Design the back half of a toy robot's body. It closes against the front half at y = 0 (y points back, heights from the floor).

- Front half: a tongue 1 mm thick, 1.5 at the waist, and 1.2 high, on the inner side of the wall at z = 108 to 124 and 137 to 176; bosses 5.4 wide for 2.6 mm screws from behind, at x, z = (±22, 194), (±31, 159), (±29, 112), ending at y = -15, -11 and -15.
- Neck: a tube 23 mm across leaves at the top; its 28 mm flange, z = 202.6 to 204.5, is trapped. The head's underside is at z = 207.
- Arms: pegs 16.9 mm thick turn about z = 188, with a friction ring 40.5 from the middle that needs a 17.2 bore. A flange 19.8 across at the peg's end, 28.6 to 33 from the middle, holds the arm in; its lug sweeps 13.1 from the axis.
- Skirt: a round seat, 91.4 across, at z = 80; two screws rise at x = ±24, y = 33. A groove in the seat's wall, 5 wide and 0.5 deep, lies across the seam at +x and takes a gate's mark.
- Speaker: 36 mm across, facing back, its front at y = 24, z = 168; retainer screws at x = ±23, y = 17.

Wires pass the waist. An arm forced with 30 N puts 3.15 N m on its peg. 60,000 a year.

The load from a forced arm runs down through the waist, the narrowest place. The wall is 2 mm in general and 2.5 there, and half a ring frame, 2 mm thick, stiffens it against twisting. An oval opening, 40 x 22 mm with the front's half, lets the wires through.

Six screw tubes cross the seam and end in sockets 1 mm deep over the front's bosses, so bosses and lip locate the halves and the screws only clamp. Each shoulder has two half bearings, one at the skin under the friction ring and one further in, which keep the peg from tipping. The inner one also holds back the peg's flange.

The speaker sits in a round seat behind 37 holes of 3 mm. They open about a third of its cone's area, and are too small for a child's finger.

ABS is tough enough for drops and takes screws directly. The mould needs one slide, from below, for the foot and its upright screw holes. The gate is on the foot beside the seam at +x, where the skirt hides it and has a groove for its mark; elsewhere the foot has only 0.2 mm of room.

The part in CadQuery (millimetres):

```python
"""Torso rear."""

import math
import cadquery as cq

WALL, BODY_WALL = 1.8, 2  # collar and foot; chest and hips are thicker, for an arm that is forced against its stop
DRAFT = 0.7
CORNER_R = 0.8
UPRIGHT = cq.Plane.named("XY")
FACE = cq.Plane.named("XZ")  # sketches seen from the front; heights above it point forward
SIDE = cq.Plane.named("YZ")  # sketches seen from the robot's left; heights point to +x
FRONT, REAR = -1, 1
LIP_H, LIP_T, LIP_PLAY = 1.2, 0.8, 0.15  # tongue and rebate of the seams
PILOT_D = 2.05
PILOT_DEPTH = 7.5
CLEAR_D = 2.9
BOSS_D = 5.4
WELL_D, WELL_OUT, WELL_FLOOR, SPIGOT = 5.8, 8.4, 1.8, 1.0
NECK_R = 11.5
CHEST = [(124, 29, 24, 24, 2.4), (134, 30, 25, 25, 2.4), (143, 36, 27.5, 27, 2.6), (151, 39.5, 29, 28, 2.8), (165, 42, 30, 29, 3), (188, 42.5, 29.5, 29, 3.4),
         (197, 42, 28.5, 28.5, 3.4), (201, 40.5, 26, 26, 3.4), (203, 38, 22.5, 22.5, 3.4), (203.6, 35, 19, 19, 3.4)]
BELT = [(127, 31, 26, 26, 2.4), (131, 31.2, 26.2, 26.2, 2.4), (133, 31, 26, 26, 2.4), (134.5, 29.3, 24.3, 24.3, 2.4)]
HIPS = [(98, 42, 39.5, 40, 2.1), (106, 41.5, 38.5, 39.5, 2.1), (117, 40, 35, 36, 2.2), (122, 37.5, 32.5, 33, 2.3), (128.5, 33.5, 28.5, 28.5, 2.4)]
WAIST_WEB, WAIST_OPEN = (125.6, 127.6), (20, 11)  # a ring frame against twisting, and the way through it
WAIST, WAIST_LAND = (115, 145), 0.5  # between these heights the wall is so much thicker
DECK_Z, SEAT_R = 80, 45.5
SEAT_LEAD = 0.7
GIRDLE = [(0, DECK_Z), (SEAT_R, DECK_Z), (SEAT_R, 94, 20), (44.5, 102.5, 1), (38, 106.5), (0, 107)]
COLLAR, COLLAR_TOP = [(0, 196), (27, 196), (26.5, 204), (23, 208), (0, 208)], 206.2
PECTORAL = {32: [(12, 189.5), (21.5, 191), (29, 194), (38.5, 197), (30.5, 179), (12, 171)],  # the bevelled breast plate at two depths
            -2: [(12, 210), (21.5, 211.5), (29, 212.5), (40.5, 212), (39, 159), (12, 151)]}
PECTORAL_RISE = 1.4
TORSO_SCREWS = [(s * x, z, y) for x, z, y in ((22, 194, 15), (31, 159, 11), (29, 112, 15)) for s in (-1, 1)]  # x, z, depth of the joint
DECK_SCREWS = [(sx * 24, 33) for sx in (-1, 1)]
SPEAKER_Z, SPEAKER_Y, RETAINER_Y, RETAINER_SCREWS = 168, 24, 17, [(-23, 0), (23, 0)]
GRILLE, GRILLE_D = ((0, 1), (4.4, 6), (8.8, 12), (13.2, 18)), 3  # radius and count; a third of the cone's area is open
SHOULDER_Z = 188
PEG_LUG = 13.1
PEG_NECK = 33
PEG_END = 28.6
RING_X = 40.5
BEARING_R = 8.6


def tan(degrees):
    return math.tan(math.radians(degrees))


def polar(r, degrees):
    return r * math.cos(math.radians(degrees)), r * math.sin(math.radians(degrees))


def running(steps):
    """The distance covered before each step, and after the last."""
    run = [0]
    for step in steps:
        run.append(run[-1] + step)
    return run


def step_at(run, s):
    """The index of the step that holds the distance s."""
    return sum(r <= s for r in run) - 1


def grown(points, grow):
    """An anticlockwise outline of corners (x, y, radius), moved outward by grow."""
    out = []
    for a, b, c in zip(points[-1:] + points[:-1], points, points[1:] + points[:1]):
        at = cq.Vector(b[:2])
        u, v = (at - cq.Vector(a[:2])).normalized(), (cq.Vector(c[:2]) - at).normalized()
        spot = at + cq.Vector(u.y + v.y, -u.x - v.x) * (grow / (1 + u.dot(v)))
        out.append((spot.x, spot.y, max(b[2] + math.copysign(1, u.cross(v).z) * grow, 0.3) if b[2:] and b[2] else 0))
    return out


def outline(plane, points, height=0, grow=0):
    """The wire through such corners, at a height above a plane."""
    points, corners = grown(points, grow), []
    for a, b, c in zip(points[-1:] + points[:-1], points, points[1:] + points[:1]):
        at = cq.Vector(b[:2])
        if not b[2]:
            corners.append((at,))
            continue
        u, v = (cq.Vector(a[:2]) - at).normalized(), (cq.Vector(c[:2]) - at).normalized()
        half = u.getAngle(v) / 2
        reach = b[2] / math.tan(half)
        corners.append((at + u * reach, at + (u + v).normalized() * (b[2] / math.sin(half) - b[2]), at + v * reach))
    sketch = cq.Workplane(plane).workplane(offset=height).moveTo(corners[0][-1].x, corners[0][-1].y)
    for start, *arc in corners[1:] + corners[:1]:
        sketch = sketch.lineTo(start.x, start.y)
        if arc:
            sketch = sketch.threePointArc(*arc)
    return sketch.close()


def rect(x0, y0, x1, y1):
    return [(x0, y0), (x1, y0), (x1, y1), (x0, y1)]


def flipped(points):
    return [(-p[0], *p[1:]) for p in reversed(points)]


def block(plane, points, root, tip, draft=DRAFT):
    """A drafted prism between two heights above a plane, with the given outline at its tip."""
    if not draft:
        return outline(plane, points, root).extrude(tip - root)
    sections = [outline(plane, points, root, abs(tip - root) * tan(draft)), outline(plane, points, tip)]
    return cq.Workplane(obj=cq.Solid.makeLoft([s.val() for s in sections], True))


def pillar(plane, at, d, root, tip, draft=DRAFT):
    """A boss, or the pin of a hole: d across at its tip, thicker toward its root."""
    base, length = cq.Plane(plane.toWorldCoords((*at, root)), plane.xDir, plane.zDir * (tip - root)), abs(tip - root)
    body = cq.Solid.makeCone(d / 2 + length * tan(draft), d / 2, length) if draft else cq.Solid.makeCylinder(d / 2, length)
    return cq.Workplane(obj=body.moved(cq.Location(base)))


def turned(profile, inset=0, plane=UPRIGHT):
    """A body of revolution from corners (radius, height, fillet); one that starts and ends on its axis can be inset."""
    if profile[0][0] == 0:
        profile = [(0 if p[0] == 0 else q[0], *q[1:]) for p, q in zip(profile, grown(profile + flipped(profile[1:-1]), -inset))]
    body = outline(FACE, profile).revolve(360, (0, 0, 0), (0, 1, 0))
    return cq.Workplane(obj=body.val().moved(cq.Location(plane)))


def side_of(side, past=0):
    """All that lies on one side of the seam y = 0, and a little past it."""
    return cq.Workplane("XY").box(400, 200, 800).translate((0, side * (100 - past), 0))


def together(bodies):
    """Several bodies on one stack."""
    return cq.Workplane("XY").newObject([shape for body in bodies for shape in body.vals()])


def both(body):
    return body.mirror("YZ", union=True)


def stations(rows, inset):
    """The rows of a shell, moved inward by inset, at even steps on curves that never overshoot them."""
    moved = []
    for k, row in enumerate(rows):
        a, b = rows[max(k - 1, 0)], rows[min(k + 1, len(rows) - 1)]
        slopes = [(b[i] - a[i]) / (b[0] - a[0]) for i in (1, 2, 3)]
        shift = inset * slopes[0] / math.hypot(1, slopes[0])
        if k in (0, len(rows) - 1):
            shift = -inset * (1 if k else 0.5)
        moved.append((row[0] + shift, *(v + m * shift - inset * math.hypot(1, m) for v, m in zip(row[1:4], slopes)), row[4]))
    steps = [math.dist(a[:2], b[:2]) for a, b in zip(moved, moved[1:])]
    rates = [[(v - u) / h for u, v in zip(a, b)] for a, b, h in zip(moved, moved[1:], steps)]
    ways = [rates[0], *([2 * p * q / (p + q) if p * q > 0 else 0 for p, q in zip(a, b)] for a, b in zip(rates, rates[1:])), rates[-1]]
    run, count, out = running(steps), 2 * len(rows) + 2, []
    for i in range(count):
        s = run[-1] * i / (count - 1)
        k = min(step_at(run, s), len(steps) - 1)
        t, h = (s - run[k]) / steps[k], steps[k]
        out.append([(1 + 2 * t) * (1 - t) ** 2 * a + t * (1 - t) ** 2 * h * p + t * t * (3 - 2 * t) * b + t * t * (t - 1) * h * q
                    for a, b, p, q in zip(moved[k], moved[k + 1], ways[k], ways[k + 1])])
    return out


def arch(z, half, depth, n, past, tilt):
    """Half a section of a shell, from seam to seam, leaning in for draft."""
    lean, high = tan(1.5) * depth, depth + past
    turns = [k * math.pi / 400 for k in range(401)]
    rises = [abs(math.sin(t)) ** (2 / n) if 0 < k < 400 else 0 for k, t in enumerate(turns)]
    fine = [cq.Vector((half - lean * r) * math.copysign(abs(math.cos(t)) ** (2 / n), math.cos(t)), high * r - past, z + tilt * (high * r - past))
            for t, r in zip(turns, rises)]
    run = running((b - a).Length for a, b in zip(fine, fine[1:]))
    points = [fine[0]]
    for k in range(1, 12):
        s = run[-1] * k / 12
        i = step_at(run, s)
        points.append(fine[i] + (fine[i + 1] - fine[i]) * ((s - run[i]) / (run[i + 1] - run[i])))
    points.append(fine[-1])
    ways = [cq.Vector(-lean, way * high, way * tilt * high).normalized() * (run[-1] / 12) for way in (1, -1)]
    return cq.Edge.makeSpline(points, tangents=ways, parameters=list(range(13)), scale=False)


def shell(rows, inset, past=0):
    """The rear half of a sculpted body, behind the seam y = 0. Its sections fan out, so that its ends have draft."""
    rows, wires = stations(rows, inset), []
    for k, (z, half, _, rear, n) in enumerate(rows):
        edge = arch(z, half, rear, n, past, tan(1) * (1 - 2 * k / (len(rows) - 1)))
        wires.append(cq.Wire.assembleEdges([edge, cq.Edge.makeLine(edge.endPoint(), edge.startPoint())]))
    return cq.Workplane(obj=cq.Solid.makeLoft(wires))


def rebate(rows, low, high):
    """The room in a rear shell for the front half's tongue, between two heights, on both sides."""
    outer, inner = ([(r[1], r[0]) for r in stations(rows, t)] for t in (WALL - LIP_T - LIP_PLAY, WALL + 0.8))
    strip = (
        cq.Workplane("XZ", origin=(0, LIP_H + 0.2, 0))
        .spline(outer)
        .lineTo(*inner[-1])
        .spline(inner[-2::-1], includeCurrent=True)
        .close()
        .extrude(LIP_H + 1.2)
    )
    return both(strip.intersect(block(FACE, rect(0, low, 100, high), -5, 5, 0)))


def creases(body, *others):
    """The edges of a body that lie in the skins of all the others, but for those along the seam."""
    edges = [e for e in body.edges().vals() if max(abs(e.positionAt(t).y) for t in (0.25, 0.5)) > 1.1]
    for other in others:
        skin = other.val().Shells()[0]
        edges = [e for e in edges if skin.distance(cq.Vertex.makeVertex(*e.positionAt(0.5).toTuple())) < 2e-3]
    return edges


def rooted(room, bodies, radius=CORNER_R):
    """The room in a shell, less bodies that stand on its wall with a fillet round their roots."""
    rest = room.cut(together(bodies))
    return rest.newObject([e for body in bodies for e in creases(rest, body, room)]).fillet(radius)


def pilot(plane, at, mouth, depth=PILOT_DEPTH):
    """A pilot hole with its lead-in, from the height mouth onward."""
    base = cq.Plane(plane.toWorldCoords((*at, mouth)), plane.xDir, plane.zDir)
    return turned([(0, -0.1), (PILOT_D / 2 + 0.4, -0.1), (PILOT_D / 2, 0.3), (PILOT_D / 2 - depth * tan(0.6), depth), (0, depth)], plane=base)


def well(at, joint, mouth=-45):
    """A screw well that meets a boss at the height joint. Gives its tube and what is cored out of it."""
    tube = pillar(FACE, at, WELL_OUT, mouth, joint + SPIGOT)
    return tube, [pillar(FACE, at, WELL_D, mouth - 1, joint - WELL_FLOOR), pillar(FACE, at, CLEAR_D, joint - 3, joint + 0.5, 0),
                  pillar(FACE, at, BOSS_D + 0.2, joint + SPIGOT + 0.5, joint, 2)]


SPEAKER_PLANE = cq.Plane((0, 0, SPEAKER_Z), (1, 0, 0), (0, 1, 0))
TORSO_LIPS = [(CHEST, 137, 176), (HIPS, 108, 124)]


def torso_form(inset, past=0):
    """Chest, collar, hips and girdle of the rear half, inset from the skin."""
    upright = cq.Plane((0, 0, 0), (0, -1, 0), (0, 0, 1))
    body, land = inset * BODY_WALL / WALL, WAIST_LAND * bool(inset)
    foot = [(r, z - 1.5 * inset) for r, z in GIRDLE[:2]] if inset else [GIRDLE[0], (SEAT_R - SEAT_LEAD, DECK_Z), (SEAT_R, DECK_Z + SEAT_LEAD)]
    chest, hips = ([(z, *(v - land * (WAIST[0] < z < WAIST[1]) for v in sizes), n) for z, *sizes, n in rows] for rows in (CHEST, HIPS))
    collar = turned(COLLAR, inset, upright).intersect(block(FACE, rect(-40, 150, 40, COLLAR_TOP - inset), past, -30, 1))
    girdle = turned(foot + GIRDLE[2:], inset, upright).intersect(side_of(REAR, past))
    return shell(chest, body, past).union(shell(hips, body, past)).union(together([collar, girdle]))


# the skin with belt and shoulder plates
breast = cq.Solid.makeLoft([outline(FACE, edge, -depth).val() for depth, edge in PECTORAL.items()], True)
plates = shell(CHEST, -PECTORAL_RISE).intersect(cq.Workplane(obj=breast))
skin = torso_form(0).union(shell(BELT, 0)).union(both(plates))

# inside, the waist's frame, the bearings of the arms and the bosses for the skirt
web = block(FACE, rect(-36, WAIST_WEB[0], 36, WAIST_WEB[1]), -35, 0, 0.55).cut(cq.Workplane("XY", origin=(0, 0, 120)).ellipse(*WAIST_OPEN).extrude(15))
bearing = block(FACE, rect(PEG_NECK + 0.45, SHOULDER_Z - PEG_LUG - 1, PEG_NECK + 1.75, 210), -35, 0)
pad = block(FACE, rect(RING_X - 1.7, SHOULDER_Z - BEARING_R - 2, 50, SHOULDER_Z + BEARING_R + 2), -35, 0)
feet = [
    block(UPRIGHT, [(x - 2.9, y + 10), (x - 2.7, y - 2.7, 2.4), (x + 2.7, y - 2.7, 2.4), (x + 2.9, y + 10)], DECK_Z - 5, DECK_Z + 9, 0)
    .intersect(block(FACE, rect(-40, DECK_Z - 6, 40, DECK_Z + 7), -50, -29, 1))
    for x, y in DECK_SCREWS
]
seat = turned([(17, SPEAKER_Y), (18.15, SPEAKER_Y), (18.25, SPEAKER_Y - 1.5), (19.3, SPEAKER_Y - 1.5), (19.5, 35), (16.8, 35)], plane=SPEAKER_PLANE)
bosses = [pillar(SPEAKER_PLANE, at, BOSS_D, 40, RETAINER_Y) for at in RETAINER_SCREWS]
wells = [well((x, z), joint) for x, z, joint in TORSO_SCREWS]
room = rooted(torso_form(WALL, 1), [web, seat, *(tube for tube, _ in wells)]).cut(together([both(bearing), both(pad), *feet, *bosses]))

# the half holes for neck and shoulders, and the upright pilots
openings = [pillar(UPRIGHT, (0, 0), 2 * NECK_R + 0.3, 203, 210, 0), both(pillar(SIDE, (0, SHOULDER_Z), 2 * BEARING_R, PEG_END, 50, 0)),
            *(pilot(UPRIGHT, at, DECK_Z, 8) for at in DECK_SCREWS)]
grille = (
    cq.Workplane(SPEAKER_PLANE)
    .workplane(offset=SPEAKER_Y)
    .pushPoints([polar(r, 360 * k / count) for r, count in GRILLE for k in range(count)])
    .circle(GRILLE_D / 2)
    .extrude(35 - SPEAKER_Y)
)

torso = (
    skin.cut(room)
    .cut(together([rebate(*lip) for lip in TORSO_LIPS]))
    .union(together([tube.intersect(side_of(FRONT)) for tube, _ in wells]))
    .cut(together([cut for _, cuts in wells for cut in cuts]))
    .cut(together(openings))
    .cut(together([pilot(SPEAKER_PLANE, at, RETAINER_Y) for at in RETAINER_SCREWS]))
    .cut(grille)
)

result = torso
```
